Upright side member of an electronics tower on a driverless truck; one each side, 600 a year. With its twin it carries a sensor head of about 60 kg.

Coordinates (y, z) in mm: y toward the forks, z from the floor.
- Base plate: top at z = 1,202, ending at y = 515.
- Folded back sheet, butting on the inner face: outside runs (515, 1,202), (515, 1,500), (665, 1,625), (665, 2,150), (643, 2,277).
- Head plate underside: z = 2,267, from y = 445.
- Keep behind the hood, from (247, 1,202) to (318, 1,825), and behind the head cover, from (339, 1,850) straight up to (339, 1,975), then sloping to (439, 2,277).
- Side skin, outside, M6 screws at (301, 1,227), (476, 1,231), (466, 1,302), (322, 1,512), (463, 1,526), (382, 1,547), (380, 1,734), (423, 1,886), (522, 1,900), (619, 2,144), (497, 2,224).
- A button cup, 116 x 222 mm, passes through at (526, 1,763); M4 screws 122 above and below.

A flat plate on edge does it all: it closes the end of the back sheet, stands on the base and carries the head plate, with welds along its rim. Thirty kilograms per post is little, so thickness is set by threads and welding. At 6 mm an M6 screw has six pitches and the plate stays flat.

The rear edge follows the back sheet, so the two meet in one long seam. The front edge stays 10 mm behind the hood at the foot and about 5 mm behind the sloping cover, which leaves room for tolerances.

The cup's window is 0.5 mm larger all round than the cup. A second opening with 20 mm corners lies above it.

S235 plate is laser-cut, then the M6 and M4 threads are drilled and tapped in a jig. There is no bend, so the same blank serves both sides. Powder coating follows with the whole tower welded.

The part in CadQuery (millimetres):

```python
"""Tower post."""

import cadquery as cq

DECK_Z = 1192
SKIN_T = 3
POST_T = 6
BASE_T = 10
TOWER_Z = DECK_Z + BASE_T
CREASE, BROW, HEAD_END = (336, 1975), (437, 2280), 646
HEAD_Z, HEAD_PLATE_T = BROW[1], 10
HEAD_PLATE_Z = HEAD_Z - SKIN_T - HEAD_PLATE_T
BACK_LOW, BACK_HIGH = 515, 665
BACK_LINE = [(BACK_LOW, TOWER_Z), (BACK_LOW, 1500), (BACK_HIGH, 1625), (BACK_HIGH, 2150), (HEAD_END - 3, HEAD_Z - SKIN_T)]
SKIN_SCREWS = [(301, 1227), (476, 1231), (466, 1302), (322, 1512), (463, 1526), (382, 1547), (380, 1734), (423, 1886), (522, 1900), (619, 2144), (497, 2224)]
CUP_AT = (526, 1763)
CUP_SIZE = (116, 222)
CUP_EARS = [(0, -122), (0, 122)]


def cup_window(grow=0):
    w, h = CUP_SIZE
    return cq.Sketch().rect(w + 2 * grow, h + 2 * grow).vertices().fillet(10 + grow)


edge = [(257, TOWER_Z), *BACK_LINE[:2], (BACK_HIGH, 1627), BACK_LINE[3], (HEAD_END - 2, HEAD_PLATE_Z), (441, HEAD_PLATE_Z), (344, CREASE[1]), (344, 1840)]
post = cq.Workplane("YZ").polyline(edge).close().extrude(POST_T / 2, both=True)

cup = cq.Workplane("YZ").center(*CUP_AT)
post = post.cut(cup.placeSketch(cup_window(0.5)).extrude(POST_T, both=True))

upper_window = (
    cq.Sketch()
    .polygon([(400, 1950), (610, 1950), (600, 2195), (474, 2195), (400, 1950)])
    .vertices()
    .fillet(20)
)
post = post.cut(cq.Workplane("YZ").placeSketch(upper_window).extrude(POST_T, both=True))

post = post.cut(cq.Workplane("YZ").pushPoints(SKIN_SCREWS).circle(6 / 2).extrude(POST_T, both=True))
post = post.cut(
    cq.Workplane("YZ").center(*CUP_AT).pushPoints(CUP_EARS).circle(4 / 2).extrude(POST_T, both=True)
)

result = post
```
